- Twenty-one small keys for an analyzer's front panel, pressed with gloved fingers.
- Datum: centre of the lower left key, seen from the front.
- Key centres: five columns and four rows at 15.5 mm pitch, and one more at 62 right, 67.5 up.
- The panel is 3 mm thick, with an 11.6 mm hole for each key.
- Behind each hole is a tactile switch, whose plunger ends 2 mm behind the panel's inner face.
- Two separate large buttons sit at 5 and 31 right, 67.5 up. Keep 11 mm clear round their centres.
- Keys should stand about 1.5 mm proud.
- Wet gloves and disinfectant.
- 500 sets a year.

Twenty-one loose buttons would be slow to fit by hand and easy to lose, so all of them grow from one sheet of pressed silicone. It goes in from behind in a single move and lies behind every key hole, where wet gloves would otherwise let liquid through. It stops drips but is no seal: nothing presses it to the panel, and its edge passes the outer holes by only 1.2 mm. The keys must therefore be wiped with a damp cloth, never sprayed.

The sheet is 2 mm thick, which just fills the space between panel and switch plungers. The keys neither rattle nor rest on a pressed switch. Each key is 11 mm across at its root and 10.6 at its face, and 4.5 mm high: 3 through the panel and 1.5 proud. The root has 0.3 mm all round in its hole, and the taper also frees it from the mould.

The last key sits apart from the block, so an arm 14 mm wide runs up the right side to it and passes clear of the two large buttons.

CAD program (FreeCAD, mm):

```python
"""Key mat, drawn where it sits in the analyzer: x to the right, z up, the operator toward -y.

The centre of the lower left key is at x = -202, z = 363.5; the panel's outer face is at y = -126.
"""

import FreeCAD as App
import Part
from FreeCAD import Vector

Y = Vector(0, 1, 0)
WALL = 3
PAD_X = -171
PAD_Y = -126
KEY_D, KEY_PITCH, KEY_Z, KEY_TOP = 11, 15.5, 363.5, PAD_Y - 1.5
BIG_KEY_Z = 431
SMALL_KEYS = [(PAD_X + KEY_PITCH * c, KEY_Z + KEY_PITCH * r) for r in range(4) for c in range(-2, 3)] + [(PAD_X + 2 * KEY_PITCH, BIG_KEY_Z)]
SWITCH_H = 2.5
PANEL_BOARD_Y = PAD_Y + 7.5


def about(middle, width):
    return middle - width / 2, middle + width / 2


KEY_BACK = PANEL_BOARD_Y - SWITCH_H

(left, right), low, high = about(PAD_X, 4 * KEY_PITCH + 14), KEY_Z - 7, KEY_Z + 3 * KEY_PITCH + 7
outline = [(left, low, 4), (right, low, 4), (right, BIG_KEY_Z + 7, 4), (right - 14, BIG_KEY_Z + 7, 4), (right - 14, high, 2), (left, high, 4)]
depth = KEY_BACK - PAD_Y - WALL

corners = [Vector(x, KEY_BACK, z) for x, z, r in outline]
mat = Part.Face(Part.makePolygon(corners + corners[:1])).extrude(Y * -depth)
for x, z, r in outline:
    middle = Vector(x, KEY_BACK - depth / 2, z)
    mat = mat.makeFillet(r, [e for e in mat.Edges if e.CenterOfMass.distanceToPoint(middle) < 0.01])

keys = [
    Part.makeCone(KEY_D / 2, (KEY_D - 0.4) / 2, PAD_Y + WALL - KEY_TOP, Vector(x, PAD_Y + WALL, z), Y * -1)
    for x, z in SMALL_KEYS
]
mat = mat.fuse(keys).removeSplitter()

result = mat
Part.show(result)
```
